Between the top cap and the head band of a delivery robot runs a seam that should glow evenly all the way round. The head is 442 mm wide and 464 mm long with R80 corners, and the guide should end flush with that outline. Cap edge and band both follow the same crowned surface, supplied with the cap; the seam between them starts 3 mm under that surface, where the cap's wall ends, and is 5.2 mm high everywhere. A cyan LED strip 4.5 mm wide shines outward from a rib inside, its face 10.5 to 10.9 mm in from the outline. The guide is bonded to the band's top edge, which is 3 mm wide and starts about 1 mm in from the outline, and carries no load. It is used indoors and wiped with mild cleaner, and 1,500 are needed a year.

The guide has to turn a row of LEDs into an even line, so it is frosted acrylic, which passes light well and scatters it. It fills the seam with 5 mm of height, leaving 0.1 mm above and below for adhesive and play.

From the outline inward it is nearly 8 mm wide at its lower face. That covers the band's whole top edge for the bond and leaves at least 2.5 mm of air to the LED strip, so the strip never touches it when the head is put together.

Upper and lower faces follow the crown, so the ring isn't flat. It can't be cut from sheet without bending it along its whole length. I have it moulded in one piece instead, with the mould's parting following the crown and four feeding points round the ring. One piece also has no joints, which would show as dark lines when lit. But the flows from the four feeding points meet in four weld lines, and these can show faintly too. A hot mould keeps them faint; the first rings must be looked at lit.

Upright inner and outer faces would be scratched as the ring leaves its mould. So both lean by 1° from the parting, which runs along the lower face; this takes 0.09 mm off each over the 5 mm of height. The lower edge lies about 46 mm higher at the rear than at the sides, and a lean reckoned from one height for the whole ring would set it up to 0.8 mm behind the outline. Each side therefore leans from its own height, which keeps the lower edge within 0.1 mm of the outline.

The part in build123d (millimetres):

```python
"""Head light guide, at its height on the robot: z = 0 is the floor, the origin is the middle of the head's outline, and +y is the front."""

from functools import cache
from build123d import *

WALL = 3
HEAD = (442, 464, 80)
BAND_Z = 880.5
GUIDE_T = 5
GUIDE_WIDTH = 8
BOND = 0.1
LOWER_EDGE_Z = (901, 911, 943, 913)  # about where the guide's lower edge lies: sides, front, rear, and a middle value for the corners
CROWN_STEP_X, CROWN_STEP_Y = 45, 40
CROWN = [  # heights of the cap from the middle outward, a row for each step from the rear to the front
    (954, 954, 953, 951, 943, 927), (959, 959, 958, 955, 943, 918), (957, 957, 956, 952, 937, 911),
    (948, 948, 948, 945, 932, 908), (940, 940, 940, 939, 930, 907), (936, 936, 936, 936, 929, 907),
    (934, 934, 934, 934, 929, 907), (934, 934, 934, 934, 929, 907), (934, 934, 934, 934, 929, 907),
    (934, 934, 934, 934, 929, 907), (934, 934, 934, 934, 927, 907), (932, 932, 931, 929, 921, 906),
    (921, 921, 920, 918, 913, 903)]


def rounded(outline, inset=0):
    with BuildSketch() as sketch:
        RectangleRounded(outline[0] - 2 * inset, outline[1] - 2 * inset, outline[2] - inset)
    return sketch.sketch


def level(edges, z):
    """Those of the edges that lie level at height z."""
    return edges.filter_by(lambda edge: all(abs((edge @ t).Z - z) < 0.01 for t in (0, 0.5, 1)))


def stack(outline, rows):
    """A solid through rounded rectangles, one for each row; a third size in a row rounds its edge."""
    with BuildPart() as solid:
        for inset, z, *_ in rows:
            with BuildSketch(Plane.XY.offset(z)):
                add(rounded(outline, inset))
        loft(ruled=True)
        for _, z, *radius in rows:
            if any(radius):
                fillet(level(solid.edges(), z), *radius)
    return solid.part


def leaning_body(inset, lean):
    """All within a wall that stands `inset` in from the head's outline at the guide's lower edge; upward the inset grows by `lean`."""
    side, front, rear, corner = LOWER_EDGE_Z
    outline = (HEAD[0] + 2 * lean * (side - corner), HEAD[1] + lean * (front + rear - 2 * corner), HEAD[2])
    rows = [(inset + lean * (z - corner), z) for z in (BAND_Z, CROWN[0][0] + 6)]
    return stack(outline, rows).moved(Location((0, lean * (front - rear) / 2, 0)))


@cache
def crown():
    """All that lies under the cap's crowned face, a step past the table on every side."""
    rows = [(*row, 2 * row[-1] - row[-2]) for row in CROWN]
    rows = [[2 * a - b for a, b in zip(*rows[:2])], *rows, [2 * a - b for a, b in zip(*rows[:-3:-1])]]
    last = len(rows[0]) - 1
    with BuildPart() as solid:
        for k, row in enumerate(rows):
            points = [(i * CROWN_STEP_X, row[abs(i)]) for i in range(-last, last + 1)]
            with BuildSketch(Plane.XZ.offset((len(rows) // 2 - k) * CROWN_STEP_Y)):
                with BuildLine():
                    add(Edge.make_spline(points, parameters=list(range(len(points)))))
                    Polyline(points[-1], (points[-1][0], 800), (points[0][0], 800), points[0])
                make_face()
        loft()
    return solid.part


def under_crown(drop):
    return crown().moved(Location((0, 0, -drop)))


GUIDE_DROP = WALL + BOND
outer = 0
inner = GUIDE_WIDTH
drop = GUIDE_DROP
t = GUIDE_T
lean = 0.0175  # 1 degree of draft; the ring narrows upward from the parting at its lower face

with BuildPart() as solid:
    add(leaning_body(outer, lean))
    add(leaning_body(inner, -lean), mode=Mode.SUBTRACT)
    add(under_crown(drop), mode=Mode.INTERSECT)
    add(under_crown(drop + t), mode=Mode.SUBTRACT)

result = solid.part
```
